A walking robot of 230 g stands on this part alone at every step, on desks and hard floors, and its ankle servo sits inside it. The fore-and-aft shaft is the datum: the weight may fall up to 18 mm inward of it and 25 mm ahead of or behind the servo box's middle, while the other foot limits the inward reach to 25 mm. The servo's case is 22.8 x 12.2 mm with ears 32.3 x 2.5 mm and the shaft 5.3 mm off its middle; a cover of 53.5 x 27.5 mm closes over it with M3 nuts 19.5 mm each side of the case's middle, 6.25 mm above the servo's seat, and a leg bracket with ends of 6.5 mm radius rolls ±45° on the horn and on an M3 pivot opposite. Kit parts with 4 mm holes at 13 mm pitch should fit the sole; 60 are made a year.

The sole and the servo's seat are one piece, because a joint between them would carry the whole robot. The sole is 52 x 78 mm and 1.5 mm thick. With the shaft 5.3 mm inward of its middle it reaches 20.7 mm inward, and the servo box 21.5 mm, between the 18 mm needed and the 25 mm allowed. Fore and aft it reaches 39 mm.

The bracket's round ends set the ankle's height. With the servo straight on the sole, the shaft would be 7.75 mm up and the 6.5 mm ends would cut into the 1.5 mm sole. A plinth seats the servo at 4.25 mm, puts the shaft at 10.5 mm and leaves 2.5 mm. The plinth is hollow, with one rib under the case and one under each ear.

Walls and ribs trap the servo's ears, and pivot holes on both sides of the middle let one piece serve as right or left foot. It prints in PLA, sole down. Sixteen holes ahead of and behind the box fit kit parts, though a screw head under the sole keeps it from standing flat.

The part in CadQuery (millimetres):

```python
"""Foot, sole down. The origin lies on the floor under the middle of the servo box; the shaft runs along y, 10.5 up and 5.3 toward the other foot, with its horn toward -y."""

import math
import cadquery as cq

PITCH = 13
WALL = 1.5
THIN = 1.2  # ribs and light walls, three beads
HOLE, MOUTH = 4, 4.4  # every hole of the grid widens at both faces
DROP = 2.8  # centre to peak of a teardrop hole, which prints in an upright wall without sagging
PLATE_RADIUS = 6
EDGE_RADIUS = 0.6
PUSH = 0.2  # clearance of a part that is pushed in
CLEARANCE = 3.4
FLATS = 5.5
NUT = 2.4
SINK, SLOT_WALL = 0.5, 0.9  # how far the slot is let into the wall; its floor and cheeks
SLOT_WIDTH, SLOT_HEIGHT, SLOT_END = FLATS + PUSH, NUT + PUSH, 3.2
NECK, NECK_END, SLOT_MOUTH = 5.4, 2.2, 3  # width of the neck; from the screw's axis to its end, and to where the floor stops
PAD, RIM = SLOT_HEIGHT + SLOT_WALL - SINK, SLOT_WIDTH / 2 + SLOT_WALL  # the pad that holds a slot: height on the wall, and half its width
SERVO_LENGTH = 22.8
EAR_THICK = 2.5
EAR_PITCH = 27.8
EAR_HOLE = 2
SHAFT_OFFSET = 5.3  # from the middle of the case
BOX_LENGTH, BOX_DEPTH, BOX_HEIGHT = 4 * PITCH + WALL, 2 * PITCH + WALL, PITCH + WALL
SKIN = 1  # floor and top of the kit's plain servo box; here it only sets the servo's room
SERVO_ROOM = BOX_HEIGHT - 2 * SKIN
BOX_SCREW_X = 1.5 * PITCH
EAR_LEVEL = BOX_DEPTH / 2 - WALL - EAR_THICK  # middle of the box to the underside of the ears
RIB_REACH, RIB_RETURN = 15.8, 6  # ribs behind the ears
PLINTH = 4.25  # floor to the seat of the ankle servo
BAR = 3  # width of the rib under the servo's case
ON_FLOOR = (True, True, False)


def hole_form(teardrop):
    """The kit's hole, from z = 0 down through a wall; a teardrop's peak points along y."""
    r, flare = HOLE / 2, (MOUTH - HOLE) / 2
    form = (
        cq.Workplane("XZ")
        .polyline([(0, 0), (0, -WALL), (r + flare, -WALL), (r, flare - WALL), (r, -flare), (r + flare, 0)])
        .close()
        .revolve(360, (0, 0, 0), (0, 1, 0))
    )
    if teardrop:
        peak = (
            cq.Workplane("XY")
            .polyline([(0, 0), (0.63 * r, 0.75 * r), (0, DROP), (-0.63 * r, 0.75 * r)])
            .close()
            .extrude(-WALL)
        )
        form = form.union(peak)
    return form.val()


def slot_form():
    """The room for a captive nut on the wall z = 0: seat, neck, the well at +y that it is laid into, and the hole for the screw's tip."""
    half, slope, well_end = SLOT_WIDTH / 2, math.tan(math.radians(30)), PITCH - SLOT_MOUTH
    flank = lambda x: (SLOT_WIDTH - x) * slope  # the seat is a hexagon
    side = [
        (SLOT_WIDTH - SLOT_END / slope, -SLOT_END),
        (half, -flank(half)),
        (half, flank(half)),
        (NECK / 2, flank(NECK / 2)),
        (NECK / 2, NECK_END),
        (half, SLOT_MOUTH),
    ]
    well = cq.Workplane("XY", origin=(0, (SLOT_MOUTH + well_end) / 2, -SINK)).box(
        SLOT_WIDTH, well_end - SLOT_MOUTH, SINK + PAD, centered=ON_FLOOR
    )
    tip = cq.Workplane("XY").circle(CLEARANCE / 2).extrude(PAD + SINK)
    return (
        cq.Workplane("XY", origin=(0, 0, -SINK))
        .polyline(side + [(-x, y) for x, y in reversed(side)])
        .close()
        .extrude(SLOT_HEIGHT)
        .union(well)
        .union(tip)
        .val()
    )


def place(form, points):
    """Copies of a form at the points of a workplane."""
    return points.eachpoint(lambda loc: form.moved(loc), True)


def cradle(seat):
    """What stands round a 9 g micro servo that lies at the height seat: the window wall, the pivot wall and the ribs behind its ears."""
    middle, wall_y, slot = seat + SERVO_ROOM / 2, BOX_DEPTH / 2, SERVO_LENGTH + 2 * PUSH
    pivots = [(-SHAFT_OFFSET, 0), (SHAFT_OFFSET, 0)]  # one for each way round
    screws = [(-BOX_SCREW_X, 0), (BOX_SCREW_X, 0)]
    height = seat + SERVO_ROOM - WALL
    floor = cq.Workplane("XY", origin=(0, 0, WALL))

    # a plinth is hollow, with ribs under the servo
    hollow = (
        floor.rect(BOX_LENGTH - 2 * WALL, BOX_DEPTH - 2 * WALL)
        .extrude(seat)
        .cut(floor.rect(slot, BAR).extrude(seat))
        .cut(floor.rarray(slot + THIN, 1, 2, 1).rect(THIN, BOX_DEPTH).extrude(seat))
    )

    walls = (
        floor.rarray(1, BOX_DEPTH - WALL, 1, 2)
        .rect(BOX_LENGTH - 2 * (WALL + PUSH), WALL)
        .extrude(height)
    )
    # pad for the pivot's nut
    pad = floor.center(0, wall_y - WALL - PAD / 2).rect(2 * (SHAFT_OFFSET + RIM), PAD).extrude(height)
    # an L behind each ear
    behind_ears = cq.Workplane("XY", origin=(0, PUSH - EAR_LEVEL, WALL))
    ribs = (
        behind_ears.box(2 * RIB_REACH, THIN, height, centered=(True, False, False))
        .union(behind_ears.box(slot + 2 * THIN, RIB_RETURN, height, centered=(True, False, False)))
        .cut(behind_ears.box(slot, RIB_RETURN, height, centered=(True, False, False)))
    )

    window_wall = cq.Workplane("XZ", origin=(0, -wall_y, middle))
    pivot_wall = cq.Workplane("XZ", origin=(0, wall_y - WALL, middle))
    teardrop = hole_form(True)
    return (
        cq.Workplane("XY")
        .box(BOX_LENGTH, BOX_DEPTH, seat, centered=ON_FLOOR)
        .edges("|Z")
        .fillet(EDGE_RADIUS)
        .cut(hollow)
        .union(walls)
        .union(pad)
        .union(ribs)
        .cut(window_wall.rect(slot, SERVO_ROOM).extrude(WALL, both=True))
        .cut(window_wall.rarray(EAR_PITCH, 1, 2, 1).circle(EAR_HOLE / 2).extrude(-WALL))
        .cut(place(slot_form(), pivot_wall.pushPoints(pivots)))
        .cut(place(teardrop, window_wall.pushPoints(screws)))
        .cut(place(teardrop, pivot_wall.pushPoints(screws + pivots)))
    )


box = cradle(PLINTH)
grid = cq.Workplane("XY", origin=(0, 0, WALL)).rarray(PITCH, PITCH, 4, 6)
foot = (
    cq.Workplane("XY")
    .box(4 * PITCH, 6 * PITCH, WALL, centered=ON_FLOOR)
    .edges("|Z")
    .fillet(PLATE_RADIUS)
    .union(box)
    .cut(place(hole_form(False), grid))
)

result = foot
```
